- Joins the knee drive of a prosthetic leg to the tube of its shin.
- Datum: tube axis at the clamp's lower end; x toward the heel, z up.
- Tube: 30 mm outside, 26 mm bore, entering from below, with its end at z = 24. The prosthetist turns it to set the foot's angle, then locks it with one key.
- A 2 mm cable comes up the tube and must leave toward the heel.
- Above: the drive's base, underside at z = 54, with M5 threads at (-2, ±24) and (18, ±21.5) and holes for 5 mm dowels at (8, ±24).
- Between the two, from z = 39 up, a belt runs round pulleys at x = -12 (37 mm wide) and x = 24 (16 mm wide).
- A key must reach the motor's screws at (24, ±12) from below.
- Load: 100 Nm of bending with 1000 N.
- Volume: 100 a year.

The load must pass round a running belt, so the part is a collar, a slab and two posts, milled from one piece of 7075-T6. Bolted posts would add a joint where bending is greatest.

The collar bores 30.03 mm for 24 mm of tube, with a wall of 3.5 mm. A 4 mm slit toward the heel and one M5 bolt close it. The slit runs up past the tube's end, and the cable leaves there.

The slab is 10 mm thick, from z = 28 to 38, just below the belt, and 8 mm over the tube's bore. Collar and posts meet it in 3 mm radii. The posts rise 16 mm on either side of the pulleys. Their screws are 20 mm apart along x, so 100 Nm gives 100 / 0.020 = 5 kN on a pair, or 2.5 kN a screw. Dowels take the shear.

Behind the posts the slab's outline is hollowed on both sides, so that a key reaches the motor's screws and the belt can be tensioned with the clamp in place.

CAD program (CadQuery, mm):

```python
"""Tube clamp. Carries the lower base on two posts, with the belt between them, and grips the pylon. Collar and posts meet the slab in rounded roots."""

import math
import cadquery as cq

SIDES = (-1, 1)
CLEAR = {2.5: 2.9, 3: 3.4, 4: 4.5, 5: 5.5, 6: 6.6, 8: 9.0}
LEAD_IN = 0.4
PRESS = 0.03
PLAY = 0.03
DOWEL_D = 5
SCREW_X = -12
BASE = cq.Vector(SCREW_X, 0, 273)
POST_SCREWS, POST_DOWEL = ((10, 24), (30, 21.5)), (20, 24)
CLAMP, CLAMP_R, CLAMP_BORE, SLAB_BOTTOM, SLAB_TOP, SLIT, CLAMP_BOLT, BOLT_WELL, BOLT_SEAT = cq.Vector(0, 0, 219), 18.5, 24, 28, 38, 4, (20.5, 8), 10, 5.5
SLAB_ROOT, SLIT_TOP, CLAMP_ROOM, POST_WELL = 3, 25, 30, 9
PYLON_D = 30
PYLON_BORE = 26


def round_about(plan, *circles):
    """The outline that runs anticlockwise round circles (x, y, radius); a negative radius is an inside corner."""
    touches = []
    for (x0, y0, r0), (x1, y1, r1) in zip(circles, circles[1:] + circles[:1]):
        out = math.atan2(y1 - y0, x1 - x0) - math.acos((r0 - r1) / math.hypot(x1 - x0, y1 - y0))
        touches.append(out)
    for k, (x, y, r) in enumerate(circles):
        start, end = touches[k - 1], touches[k]
        sweep = (end - start) % (2 * math.pi) if r > 0 else -((start - end) % (2 * math.pi))
        arc = [(x + r * math.cos(start + sweep * f), y + r * math.sin(start + sweep * f)) for f in (0, 0.5, 1)]
        plan = plan.lineTo(*arc[0]) if k else plan.moveTo(*arc[0])
        plan = plan.threePointArc(arc[1], arc[2])
    return plan.close()


def both_sides(plan, *circles):
    """An outline that is symmetric about its x axis, from the circles of its upper half, listed from +x to -x."""
    return round_about(plan, *circles, *[(x, -y, r) for x, y, r in reversed(circles) if y])


def reamed(d, depth, pilot_d, pilot_depth):
    """A seat with a lead-in; it ends in the flat floor of its pilot hole."""
    return (
        cq.Workplane("XZ")
        .polyline([
            (0, 0), (d / 2 + LEAD_IN, 0), (d / 2, LEAD_IN), (d / 2, depth),
            (pilot_d / 2, depth), (pilot_d / 2, pilot_depth), (0, pilot_depth),
        ])
        .close()
        .revolve(360, (0, 0, 0), (0, 1, 0))
    )


top, (bolt_x, bolt_z) = BASE.z - CLAMP.z, CLAMP_BOLT
(fx, fy), (rx, ry), (dx, dy) = ((x + SCREW_X, y) for x, y in (*POST_SCREWS, POST_DOWEL))
post, hollow = [(rx, ry, 5), (dx, dy + 0.2, 4.8), (fx, fy, 4.8)], (29, 13.2, -7.5)  # the hollow lets a key reach the motor's screws, to tension the belt

# slab, collar and posts
slab_bottom = cq.Workplane("XY", origin=(0, 0, SLAB_BOTTOM))
slab_top = cq.Workplane("XY", origin=(0, 0, SLAB_TOP))
clamp = slab_bottom.box(80, 80, SLAB_TOP - SLAB_BOTTOM, centered=(True, True, False))
clamp = clamp.union(round_about(cq.Workplane("XY"), (0, 0, CLAMP_R), (bolt_x, 0, 7)).extrude(SLAB_BOTTOM))
for s in SIDES:
    clamp = clamp.union(round_about(slab_top, *[(x, s * y, r) for x, y, r in post][::s]).extrude(top - SLAB_TOP))
for z in (SLAB_BOTTOM, SLAB_TOP):
    clamp = clamp.edges(cq.selectors.BoxSelector((-39, -39, z - 0.01), (39, 39, z + 0.01))).fillet(SLAB_ROOT)
clamp = clamp.intersect(both_sides(cq.Workplane("XY"), (bolt_x, 0, 7), hollow, *post, (0, 0, CLAMP_R)).extrude(top))

# post screws and dowels
front = [(fx, s * fy) for s in SIDES]
rear = [(rx, s * ry) for s in SIDES]
clamp = clamp.cut(slab_bottom.pushPoints(front + rear).circle(CLEAR[5] / 2).extrude(top))
clamp = clamp.cut(slab_bottom.pushPoints(front).circle(POST_WELL / 2).extrude(-SLAB_ROOT))
dowel = reamed(DOWEL_D - PRESS, 5, 4.8, 5.6).rotate((0, 0, 0), (1, 0, 0), 180)
for s in SIDES:
    clamp = clamp.cut(dowel.translate((dx, s * dy, top)))

# pylon bore
clamp = clamp.cut(reamed(PYLON_D + PLAY, CLAMP_BORE, PYLON_BORE, CLAMP_ROOM))

# slit
clamp = clamp.cut(
    cq.Workplane("YZ", origin=(10, 0, 0))
    .center(0, (SLIT_TOP - 5) / 2)
    .slot2D(SLIT_TOP + 5 + SLIT, SLIT, 90)
    .extrude(20)
)  # the bus cable leaves at its top

# clamp bolt
clamp = clamp.cut(
    cq.Workplane("XY", origin=(bolt_x, 0, bolt_z))
    .polyline([
        (0, -20), (BOLT_WELL / 2, -20), (BOLT_WELL / 2, -BOLT_SEAT), (CLEAR[5] / 2, -BOLT_SEAT),
        (CLEAR[5] / 2, 0), (2.5, 0), (2.5, 20), (0, 20),
    ])
    .close()
    .revolve(360, (0, 0, 0), (0, 1, 0))
)

result = clamp
```
